Holds the battery of a delivery robot to its chassis and carries the power board above it.

Datum: chassis top under the battery's centre; x forward, y left, z up.
- Battery: 76 × 156 × 45 mm (x, y, z), 1.3 kg, between two foam pads 3 mm thick, each to be squeezed by 0.9 mm.
- Chassis: M4 threads at x −8 and 24, y ±95.
- Power board: 80 × 150 mm, underside at z 57.2, on six M3 standoffs at x −26 and 14, y 0 and ±62.
- Two plastic posts, 14 mm across, rise at x −26, y ±104.
- Shock: 5 g in any direction, 64 N from the battery.
- A dealer must be able to change the battery with hand tools.
- Yearly need: 1,500.

Four screws outside the battery can hold it and the board together if one bent piece spans the pack. Sheet DC01, 1.9 mm thick, is laser-cut, bent and zinc-plated.

The top's underside lies at z 49.2: 45 mm of battery plus two pads at 2.1 mm. The pads therefore clamp the pack without play and without a hard edge on its cells.

The legs stand 0.7 mm off the battery's ends and stop it sideways. Two lips, 60 mm wide and 14 mm deep, do the same fore and aft and leave most of the pack's long sides open.

Each leg begins at x −16, because a full-width foot would run into the plastic post at x −26. The top keeps its full width there, since it carries three of the standoffs, which are pressed into 4.2 mm holes.

The model, in OpenSCAD:

```openscad
// Battery strap. The solid's x and y are measured from the brief's datum, z from the floor, 20.76 mm below it.
// BATTERY_X, POWER_AT, STRAP_SCREWS and POWER_POSTS count x from the drive wheels' axle, 88 mm behind the datum.

$fn = 96;
eps = 0.01;

CLEAR_M4 = 4.5;
CHASSIS_Z = 16;
CHASSIS_T = 4.76;
CHASSIS_TOP = CHASSIS_Z + CHASSIS_T;
BATTERY = [76, 156, 45];
BATTERY_X = 88;
PAD_GAP = 2.1;
BATTERY_Z = CHASSIS_TOP + PAD_GAP;
STRAP_T = 1.9;
STRAP_R = 2;
STRAP_HALF = 78.7;
STRAP_LIP = 14;
STRAP_FOOT = 24;
STRAP_SCREWS_X = [-8, 24];
STRAP_SCREWS_Y = 95;
STRAP_Z = BATTERY_Z + BATTERY[2] + PAD_GAP;
POWER_AT = [82, 0, STRAP_Z + 8];
POWER_HOLES = [for (x = [-20, 20], y = [-62, 0, 62]) [x, y]];

function way(a, b) = (b - a) / norm(b - a);
function left(w) = [-w.y, w.x];

// An arc that rounds the square corner p between the directions a and b.
function bend(p, a, b, r) =
    [for (i = [0 : $fn / 4]) let (q = 360 * i / $fn) p + r * (b - a + a * sin(q) - b * cos(q))];

// The line at a distance d to the left of the points, with its bends rounded.
function side(points, d, t, r) =
    let (n = len(points) - 1,
         ways = [for (i = [0 : n - 1]) way(points[i], points[i + 1])])
    concat(
        [points[0] + d * left(ways[0])],
        [for (i = [1 : n - 1])
            let (a = ways[i - 1], b = ways[i])
            each bend(points[i] + d * (left(a) + left(b)), a, b, cross(a, b) > 0 ? r + t - d : r + d)],
        [points[n] + d * left(ways[n - 1])]
    );

// The section of a strip t thick that lies to the left of the points, with square bends of inside radius r.
module folded(points, t, r) {
    other = side(points, t, t, r);
    polygon(concat(side(points, 0, t, r), [for (i = [len(other) - 1 : -1 : 0]) other[i]]));
}

STRAP_SCREWS = [for (x = STRAP_SCREWS_X, s = [1, -1]) [BATTERY_X + x, s * STRAP_SCREWS_Y]];
POWER_POSTS = [for (h = POWER_HOLES) [POWER_AT.x + h.x, POWER_AT.y + h.y]];
STANDOFF_D = 4.2;

toe = STRAP_HALF + STRAP_FOOT;
reach = BATTERY[0] / 2 + 0.7;

difference() {
    union() {
        difference() {
            rotate([90, 0, 90])
                linear_extrude(2 * (BATTERY[0] / 2 - 3), center = true)
                    folded([[-toe, CHASSIS_TOP], [-STRAP_HALF, CHASSIS_TOP], [-STRAP_HALF, STRAP_Z],
                            [STRAP_HALF, STRAP_Z], [STRAP_HALF, CHASSIS_TOP], [toe, CHASSIS_TOP]],
                           STRAP_T, STRAP_R);
            // the legs are cut back to pass the plastic posts
            for (s = [1, -1])
                translate([-BATTERY[0] / 2, s * STRAP_HALF, CHASSIS_TOP])
                    cube([44, 2 * STRAP_FOOT + 10, 2 * (STRAP_Z - CHASSIS_TOP - STRAP_LIP)], center = true);
        }
        rotate([90, 0, 0])
            linear_extrude(2 * 30, center = true)
                folded([[-reach, STRAP_Z - STRAP_LIP], [-reach, STRAP_Z],
                        [reach, STRAP_Z], [reach, STRAP_Z - STRAP_LIP]],
                       STRAP_T, STRAP_R);
    }
    for (p = STRAP_SCREWS)
        translate([p.x - BATTERY_X, p.y, CHASSIS_TOP - eps])
            cylinder(d = CLEAR_M4, h = STRAP_T + 2 * eps);
    for (p = POWER_POSTS)
        translate([p.x - BATTERY_X, p.y, STRAP_Z - eps])
            cylinder(d = STANDOFF_D, h = STRAP_T + 2 * eps);
}
```
